A steered spindle head passes current through a slip ring that hangs under a fixed lid. We need the cover round that slip ring, open below. Heights are measured down from the underside of the lid's rim.

- The lid has a 236 mm rim, 4 mm thick, and a spigot 214.9 mm across and 8 mm long. Three countersunk holes for M4 x 12 screws lie on a 225 mm circle, 120 degrees apart.
- The slip ring's terminal box reaches 105.3 mm from the axis, 43 to 67 mm down. Its clamp collar ends 122 mm down and must be covered.
- The thickest of the turning cables, 11 mm, leaves outwards with its centre 141 mm down.
- An air cylinder circles outside, its inner face 120.7 mm from the axis.
- For service the cover comes straight down over a 212 mm flange. Before that, the cylinder comes off with its bracket, which reaches out under the cover, and so does the splash plate on the flange's edge. The turning cables and the two air hoses that turn with them are freed at their outer ends.
- It carries only itself. Wood dust, 40 C halls.
- 150 a year.

The space is a narrow ring: the terminal box inside, the circling cylinder outside. I turn the drum from aluminium tube, which at 150 a year needs no tooling.

The outside is 236 mm, flush with the lid, and leaves 2.7 mm to the cylinder. The upper 20 mm is bored 215 mm to centre on the spigot. That bore also passes the 212 mm flange with 1.5 mm a side and the terminal box with 2.2 mm, so the drum comes down without dismantling either.

The wall there is 10.5 mm, which leaves at least 3 mm of metal beside each M4 thread. In a 5 mm wall only 0.5 mm would remain. Below, nothing is screwed in, so the bore opens to 226 mm and the wall drops to 5 mm. That takes off 0.42 litres, or 1.1 kg.

At 131 mm long, the drum ends 9 mm below the clamp collar and 4.5 mm above the thickest cable.

The part in FreeCAD (millimetres):

```python
"""Drum. Heights run up from its open lower end; the underside of the lid's rim is at z = 131."""

import math
import FreeCAD as App
import Part
from FreeCAD import Vector


def ring_of(radius, count, first=0):
    angles = [math.radians(first + k * 360 / count) for k in range(count)]
    return [(radius * math.cos(a), radius * math.sin(a)) for a in angles]


EDGE = 0.5
PITCH = {4: 0.7}
CORE = {4: 3.3}
DRUM_H = 131
DEEP = {4: 9}  # depth of blind threads
DRUM_D = 236
DRUM_BORE = 215
DRUM_OUT, DRUM_IN = [(DRUM_D, DRUM_H)], [(226, DRUM_H - 20), (DRUM_BORE, DRUM_H)]
DRUM_SCREWS = ring_of(112.5, 3, 30)


def turned(points):
    """A body of revolution."""
    outline = [Vector(r, 0, z) for r, z in points]
    face = Part.Face(Part.makePolygon(outline + outline[:1]))
    return face.revolve(Vector(0, 0, 0), Vector(0, 0, 1), 360)


def above(points, z):
    return [Vector(x, y, z) for x, y in points]


def holes(body, places, d, depth):
    return body.cut([Part.makeCylinder(d / 2, depth, p, Vector(0, 0, -1)) for p in places])


def tapped(body, places, size):
    body = holes(body, places, size, DEEP[size])
    return holes(body, places, CORE[size], DEEP[size] + 3 * PITCH[size])


r_out = DRUM_OUT[0][0] / 2
(d_low, step), (d_top, top) = DRUM_IN
r_low, r_top = d_low / 2, d_top / 2

drum = turned([
    # outside, upwards
    (r_out - EDGE, 0),
    (r_out, EDGE),
    (r_out, top - EDGE),
    (r_out - EDGE, top),
    # bore, downwards
    (r_top + EDGE, top),
    (r_top, top - EDGE),
    (r_top, step + EDGE),
    (r_top + EDGE, step),
    (r_low, step),
    (r_low, EDGE),
    (r_low + EDGE, 0),
])
drum = tapped(drum, above(DRUM_SCREWS, DRUM_H), 4)

result = drum
Part.show(result)
```
